A toy wagon rolls on four of these over floors, carpet and damp sand, with up to 12.6 N on one wheel, and its axles must sit 13.25 mm above the ground. Each is pressed from the inner side onto a plastic hub and seats in a well 12.4 mm across and 5.4 mm wide; measured from the well's middle, the hub's outer lip, 14.6 mm across, runs from 2.7 to 5.7 mm, its inner flange, 14.2 mm across, from 2.7 to 3.2 mm, with a cone behind it, and the leg that holds the axle is 6.7 mm away on the inner side, or 6.3 mm when the wheel slides over. A child pulling outward with 70 N mustn't get it off, and 400,000 a year are needed.

The tyre has to stretch over a 14.2 mm flange and then resist 70 N, so it is a solid ring of TPE at 85 Shore A. The 12 mm bore is stretched by 0.4 mm in the well, and the 5.4 mm bead fills the space between the hub's shoulders. Recesses in both sidewalls take the lip and the flange.

It is 26.5 mm across, for the axle height, and 11 mm wide, which leaves 0.8 mm to the leg at axle height when the wheel slides over. The tread is crowned, falling to 24.2 mm at the shoulders.

The mould parts on the middle rib. Four grooves on each side of it are only 0.3 mm deep, so they strip out while the tyre is warm and need no slides. The section is over 7 mm thick and cools slowly; that is the price of a tyre too stiff to roll off the rim easily.

The part in FreeCAD (millimetres):

```python
"""Tyre. Along z, about its middle. It is solid, and drawn as moulded, before its bead is stretched into the hub's well."""

import math

import FreeCAD as App
import Part
from FreeCAD import Vector

EDGE_R = 0.4
TYRE_D, TYRE_W, TREAD_W, SHOULDER_D = 26.5, 11, 10, 24.2
GROOVES, GROOVE_FIRST, GROOVE_PITCH, GROOVE_R = 4, 1, 1.2, 0.3  # on each side of the middle rib
LIP_D = 14.6
SEAT_D = 12.4
SEAT_W = 5.4
TYRE_STRETCH = 0.4

ORIGIN, AXIS = Vector(0, 0, 0), Vector(0, 0, 1)

bore, shoulder = (SEAT_D - TYRE_STRETCH) / 2, (SHOULDER_D / 2, TREAD_W / 2)
rebate = (LIP_D / 2 + 0.1, TYRE_W / 2 - EDGE_R)  # the hub's lip and flange lie sunk in the sidewalls
sidewall_x = (SHOULDER_D + LIP_D) / 4

bore_bottom, bore_top = Vector(bore, 0, -SEAT_W / 2), Vector(bore, 0, SEAT_W / 2)
lip_bottom, lip_top = Vector(LIP_D / 2, 0, -SEAT_W / 2), Vector(LIP_D / 2, 0, SEAT_W / 2)
rebate_bottom, rebate_top = Vector(rebate[0], 0, -rebate[1]), Vector(rebate[0], 0, rebate[1])
shoulder_bottom, shoulder_top = Vector(shoulder[0], 0, -shoulder[1]), Vector(shoulder[0], 0, shoulder[1])

profile = Part.Wire([
    Part.LineSegment(bore_bottom, lip_bottom).toShape(),
    Part.LineSegment(lip_bottom, rebate_bottom).toShape(),
    Part.Arc(rebate_bottom, Vector(sidewall_x, 0, -TYRE_W / 2), shoulder_bottom).toShape(),
    Part.Arc(shoulder_bottom, Vector(TYRE_D / 2, 0, 0), shoulder_top).toShape(),
    Part.Arc(shoulder_top, Vector(sidewall_x, 0, TYRE_W / 2), rebate_top).toShape(),
    Part.LineSegment(rebate_top, lip_top).toShape(),
    Part.LineSegment(lip_top, bore_top).toShape(),
    Part.LineSegment(bore_top, bore_bottom).toShape(),
])
tyre = Part.Face(profile).revolve(ORIGIN, AXIS, 360)
bore_edges = [
    e for e in tyre.Edges
    if isinstance(e.Curve, Part.Circle) and abs(e.Curve.Radius - bore) < 1e-4
]
tyre = tyre.makeFillet(EDGE_R, bore_edges)

# the grooves are spaced along the arc of the tread
drop = TYRE_D / 2 - shoulder[0]
tread_r = (drop**2 + shoulder[1] ** 2) / (2 * drop)
angles = [(GROOVE_FIRST + k * GROOVE_PITCH) / tread_r for k in range(GROOVES)]
groove_points = [
    Vector(TYRE_D / 2 - tread_r + tread_r * math.cos(a), 0, side * tread_r * math.sin(a))
    for side in (-1, 1)
    for a in angles
]
grooves = [
    Part.Face(Part.Wire(Part.Circle(p, Vector(0, -1, 0), GROOVE_R).toShape())).revolve(ORIGIN, AXIS, 360)
    for p in groove_points
]

result = tyre.cut(grooves)
Part.show(result)
```
